One of the two timing gears in a Roots pump must be adjustable: the fitter turns its toothed rim a little against the shaft, until the rotors' gaps are even, and then locks it. Your piece joins that rim to the shaft.

Put z = 0 at the rim's inner face. The rim has a Ø50 bore, is 32 mm wide (z = 0 to 32), and has six Ø10 holes on a Ø72 circle. The shaft is Ø30.02 with an 8 × 7 × 40 key, which stands 3 mm proud. A bearing's inner ring, Ø44 outside, ends at z = -30. At z = 38 a nut presses a Ø42 washer against your piece, and must not clamp the rim.

Torque reaches 35 N m at start, at 2,900 rpm. The rim has to run true to the shaft, since the teeth have only 0.1 mm of backlash. Everything runs in oil. 300 a year.

The hub must centre the rim closely and yet let it turn. So it has a Ø49.99 pilot in the Ø50 bore, and a Ø90 flange, 12 mm thick, with six M8 threads on the Ø72 circle. M8 in Ø10 holes gives 1 mm each way, or ±1.6°.

Once tight, friction holds the rim. At 15 kN a screw, 6 × 15 × 0.12 × 36 mm gives 390 N m, over ten times the load.

It is turned from C45, which is ample for a piece without teeth. Pilot and bore are ground in one holding, so the rim runs true. The Ø30 bore is a light press on the shaft, with a keyway for the torque.

On the bearing side a Ø44 neck, 18 mm long, runs from the flange to the inner ring and touches nothing else. On the other side the pilot runs 6 mm past the rim, so the nut clamps only the hub. A relief at the pilot's root lets the rim lie flat on the flange.

The model, in build123d:

```python
"""Gear hub."""

import collections
import math
from build123d import *

Chamfer = collections.namedtuple("Chamfer", "size")
BREAK = Chamfer(0.5)
LEAD_IN = Chamfer(1)
SHOULDER_R = 2  # in turned corners
ABUT_D = 44
END_D = 30
UNDERCUT_W = 2
UNDERCUT = 0.3
GEAR_W = 32
HUB_BACK, HUB_FRONT = 30, 6  # hub on either side of the teeth
PILOT_D, GEAR_PCD, HUB_FLANGE_D, HUB_FLANGE_T = 50, 72, 90, 12
PILOT_PLAY = 0.01
KEY_W = 8
KEYWAY = 3.3
KEYWAY_R = 0.5
UP = (Align.CENTER, Align.CENTER, Align.MIN)


def polar(r, degrees):
    return r * math.cos(math.radians(degrees)), r * math.sin(math.radians(degrees))


def bolt_circle(pcd, count, start=None):
    """Places on a circle; they straddle the axes unless a start angle is given."""
    start = 180 / count if start is None else start
    return [Pos(*polar(pcd / 2, start + k * 360 / count)) for k in range(count)]


def outline(points, plane=Plane.XZ):
    """A sketch through corners (u, v). A third item is the corner's radius, or its Chamfer."""
    with BuildSketch(plane) as sketch:
        Polygon(*[p[:2] for p in points], align=None)
        for u, v, edge in (p for p in points if len(p) == 3):
            corner = sketch.vertices().sort_by_distance((u, v, 0))[0]
            if isinstance(edge, Chamfer):
                chamfer(corner, edge.size)
            else:
                fillet(corner, edge)
    return sketch.sketch


def turn(*points, mode=Mode.ADD):
    """Revolves a half section of (radius, z) about Z."""
    revolve(outline(points), Axis.Z, mode=mode)


def disc(d, z0, z1, mode=Mode.ADD):
    with Locations((0, 0, z0)):
        Cylinder(d / 2, z1 - z0, align=UP, mode=mode)


def bore(d, z0, z1):
    disc(d, z0, z1, Mode.SUBTRACT)


def bore_mouth(r, z, edge, way=1):
    """The corners of a bore's chamfer: at its lower end (way 1) or its upper one (-1)."""
    return [(r + edge.size, z), (r, z + way * edge.size)][::way]


def chamfered_bore(d, z0, z1, edge):
    turn((0, z0), *bore_mouth(d / 2, z0, edge), *bore_mouth(d / 2, z1, edge, -1), (0, z1), mode=Mode.SUBTRACT)


def keyed_bore(d, z0, z1):
    """A hub's bore with lead-ins and a DIN 6885 keyway on its +Y side."""
    chamfered_bore(d, z0, z1, BREAK)
    with BuildSketch(Plane.XY.offset(z0)) as keyway:
        RectangleRounded(KEY_W, d / 2 + KEYWAY, KEYWAY_R, align=(Align.CENTER, Align.MIN))
    extrude(keyway.sketch, z1 - z0, mode=Mode.SUBTRACT)


GEAR_HOLES = bolt_circle(GEAR_PCD, 6, 0)


def undercut(r, z, way=1):
    """The corners of a relief for the grinding wheel, from a shoulder at z to the seat of radius r beside it."""
    return [(r - UNDERCUT, z), (r - UNDERCUT, z + way * UNDERCUT_W), (r, z + way * UNDERCUT_W)][::way]


hub, pilot, r, end = ABUT_D / 2, (PILOT_D - PILOT_PLAY) / 2, HUB_FLANGE_D / 2, GEAR_W + HUB_FRONT
with BuildPart() as gear_hub:
    turn((0, -HUB_BACK), (hub, -HUB_BACK, BREAK), (hub, -HUB_FLANGE_T, SHOULDER_R), (r, -HUB_FLANGE_T, BREAK), (r, 0),
         *undercut(pilot, 0), (pilot, end, LEAD_IN), (0, end))
    keyed_bore(END_D, -HUB_BACK, end)
    with Locations(GEAR_HOLES):
        bore(8, -HUB_FLANGE_T, 0)

result = gear_hub.part
```
